The vertical ram of a foam mill, a 305 mm square tube, needs a smooth front cover against dust, from its lower end up to a hood that starts 2,481 mm higher. With the ram's axis and lower end as datum, flat side sheets are already in place with their outer faces at ±199 mm, starting 120 mm ahead of the axis, and M6 spacers behind them take screws 100 mm ahead of it, at heights of 100, 185, 270, 355, 910, 1,570 and 2,380 mm. Air fittings stand 218 mm to either side, and the front may reach 187 mm ahead of the axis so that a hand isn't crushed against the doors; it travels at 30 m/min, our brake folds 2.5 m, and we need 20 a year.

One sheet of 1.52 mm DC01 wraps the front and laps 40 mm over each side sheet, with the screws in the middle of the lap. It is 2,480 mm long, just within the brake, and leaves a 1 mm joint under the hood.

Its front stands 185 mm ahead of the axis, 2 mm inside the limit. At 401 mm wide it clears the air fittings by about 17 mm a side.

The front corners are 30 mm bevels, made by four 45° bends. They stiffen a long thin sheet and leave no sharp edge at head height. The cover weighs about 17 kg, which two people can hold in place. Its 7.5 mm holes allow for fourteen spacers that won't all line up exactly.

The part in FreeCAD (millimetres):

```python
"""Ram cover."""

import FreeCAD as App
import Part
from FreeCAD import Vector


def row(count, pitch, middle=0):
    """Evenly spaced stations about a middle."""
    return [middle + (k - (count - 1) / 2) * pitch for k in range(count)]


THIN = 1.52  # sheet gauge
LOOSE = {6: 7.5, 8: 10}  # screw holes in guards
RAM = 304.8
RAM_Z = 870
SPACER_L = 45
SHROUD_W = RAM + 2 * SPACER_L + 4 * THIN
SHROUD_FRONT = -185
SHROUD_BEVEL = 30
SHROUD_R = 8  # inside radius of its bends
SHROUD_L = 2480  # the brake's length; a hood makes up the rest
SPACERS_Y, SHROUD_LAP = row(2, 200), 20  # front and hood lap over the sides
SHROUD_SCREWS = [(y, z) for y in SPACERS_Y for span in (660, 2280) for z in row(2, span, RAM_Z + SHROUD_L / 2)]
SHROUD_SCREWS += [(SPACERS_Y[0], z) for z in row(3, 85, 1140)]


def folded(points, gauge, radius):
    """The section of a sheet folded to the left: its outer face runs through the points, and the metal lies to its left."""
    line = [Vector(x, y, 0) for x, y in points]
    ways = [(b - a).normalize() for a, b in zip(line, line[1:])]
    lefts = [Vector(-w.y, w.x, 0) for w in ways]
    edges, ends = [], []
    for inset in (0, gauge):
        r = radius + gauge - inset
        start = line[0] + lefts[0] * inset
        end = line[-1] + lefts[-1] * inset
        at = start
        for p, a, b in zip(line[1:-1], lefts, lefts[1:]):
            centre = p + (a + b) * ((radius + gauge) / (1 + a.dot(b)))
            middle = centre - (a + b).normalize() * r
            edges.append(Part.LineSegment(at, centre - a * r).toShape())
            edges.append(Part.Arc(centre - a * r, middle, centre - b * r).toShape())
            at = centre - b * r
        edges.append(Part.LineSegment(at, end).toShape())
        ends.append((start, end))
    for outer, inner in zip(*ends):
        edges.append(Part.LineSegment(outer, inner).toShape())
    return Part.Face(Part.Wire(Part.sortEdges(edges)[0]))


bottom = RAM_Z
length = SHROUD_L
rear = SPACERS_Y[0] + SHROUD_LAP
screws = SHROUD_SCREWS

half = [(SHROUD_W / 2 - SHROUD_BEVEL, SHROUD_FRONT), (SHROUD_W / 2, SHROUD_FRONT + SHROUD_BEVEL), (SHROUD_W / 2, rear)]
cover = folded([(-x, y) for x, y in half[::-1]] + half, THIN, SHROUD_R).extrude(Vector(0, 0, length))

# each screw hole runs through both sides
holes = [
    Part.makeCylinder(LOOSE[6] / 2, 2 * SHROUD_W, Vector(-SHROUD_W, y, z - bottom), Vector(1, 0, 0))
    for y, z in screws
]
cover = cover.cut(holes)

result = cover
Part.show(result)
```
